The cell of a toy quadcopter is a soft pouch, 18 x 40 mm and 12 g, lying on the inside of the battery door with a 2.0 mm gap beneath it. Fill that gap so that the cell neither rattles nor gets dented.

Measured from the cell's centre, the door's floor is flat between two ribs whose inner faces are 18.5 mm apart, and clear but for a bar, 1.3 mm high, under the front 1.1 mm of the cell. The cell's protection board and leads are at its front end and shouldn't be pressed. Pouches swell slightly with age, by up to 0.5 mm. In a 2 m fall the cell pushes down with about 80 N. The door comes off at every charge, and the pad must stay with it. 200,000 pieces a year.

A pouch must be held by a wide, soft face, so I use soft foam, 3 mm thick in the 2.0 mm gap. The 1 mm of squeeze keeps the cell against the roof of its bay, and the foam can still give when the pouch swells.

The pad is 17 x 26 mm. That leaves 0.75 mm to each rib, so it goes down flat without careful aiming, and 7 mm free at each end of the cell, which spares the protection board. In a fall the load spreads to 80 / (17 x 26) = 0.18 MPa. The foam will bottom out at that load, but it still lies flat between cell and door. Whether the cell's front edge then touches the bar is to be tested.

It is die cut from self-adhesive sheet and sticks to the door, so it comes away with it. The 1.5 mm corner radii leave no sharp corner to peel.

CAD program (FreeCAD, mm):

```python
"""Battery pad."""

import FreeCAD as App
import Part
from FreeCAD import Vector

PAD_SIZE, PAD_CORNER = (17, 26, 3), 1.5  # soft foam

length, width, height = PAD_SIZE
pad = Part.makeBox(length, width, height, Vector(-length / 2, -width / 2, 0))

# round the four upright corners
corners = [
    e for e in pad.Edges
    if abs(e.Vertexes[0].Z - e.Vertexes[-1].Z) > height / 2
]
pad = pad.makeFillet(PAD_CORNER, corners)

result = pad
Part.show(result)
```
